- Clamps the floor of a cooking drum to its drive shaft, from inside the pot.
- Datum: the shaft's axis and the floor's inner face.
- The floor is 2 mm stainless steel, flat to 72 mm across, with a 24 mm pilot hole that must be covered.
- Behind it is the shaft's flange, 68 mm across, with six M5 threads on a 48 mm circle, 10 mm deep.
- The shaft's pilot ends 0.3 mm below the floor's inner face.
- Torque: 13 N·m at most. The drum with 3.5 kg of food hangs partly on this joint.
- Food, oil, salt and 250 °C on the inner side; scrubbed daily, and utensils scrape over it.
- Make 500 a year.

The plate is a 68 mm disc, the size of the flange behind it, so the thin floor is gripped over the same width on both sides. It stays inside the 72 mm flat and lies down fully. The disc has no centre hole and so covers the pilot. As the pilot ends below the floor's face, the screws clamp the floor and nothing else.

It is 304 stainless, laser cut from 5 mm plate. That thickness takes the 2.9 mm deep countersinks for six M5 screws, whose heads then lie flush, and leaves 2 mm of straight hole under each. At 13 N·m each screw's share is 13 / 0.024 / 6 = 90 N, which friction between flange and floor carries easily.

The upper edge is turned to a chamfer 4 mm wide and 4.5 mm high, so that food and spatula slide over it. A 1.5 mm chamfer would only take off the corner, and leave a 3.5 mm upright edge below it, where a spatula catches and food lodges. The larger one leaves an edge of 0.5 mm at the floor, and 0.4 mm of flat beside the countersinks.

CAD program (build123d, mm):

```python
"""Hub plate."""

import math
from build123d import *

def polar(r, angle):
    return r * math.cos(math.radians(angle)), r * math.sin(math.radians(angle))


def ring_of(r, count, first=0):
    return [polar(r, first + 360 * k / count) for k in range(count)]


CLEAR = {3: 3.4, 4: 4.5, 5: 5.5, 6: 6.6}
HUB_D = 68
HUB_T = 5
HUB_PCD = 48
HUB_FIRST = 30
HUB_SINK, HUB_CHAMFER = 11.2, (4, 4.5)  # the chamfer's width and height: food and spatula slide over it
UP = (Align.CENTER, Align.CENTER, Align.MIN)

with BuildPart() as plate:
    Cylinder(HUB_D / 2, HUB_T, align=UP)
    top = plate.faces().sort_by(Axis.Z)[-1]
    chamfer(top.edges(), *HUB_CHAMFER, reference=top)
    with Locations(*[(x, y, HUB_T) for x, y in ring_of(HUB_PCD / 2, 6, HUB_FIRST)]):
        CounterSinkHole(CLEAR[5] / 2, HUB_SINK / 2, counter_sink_angle=90)

result = plate.part
```
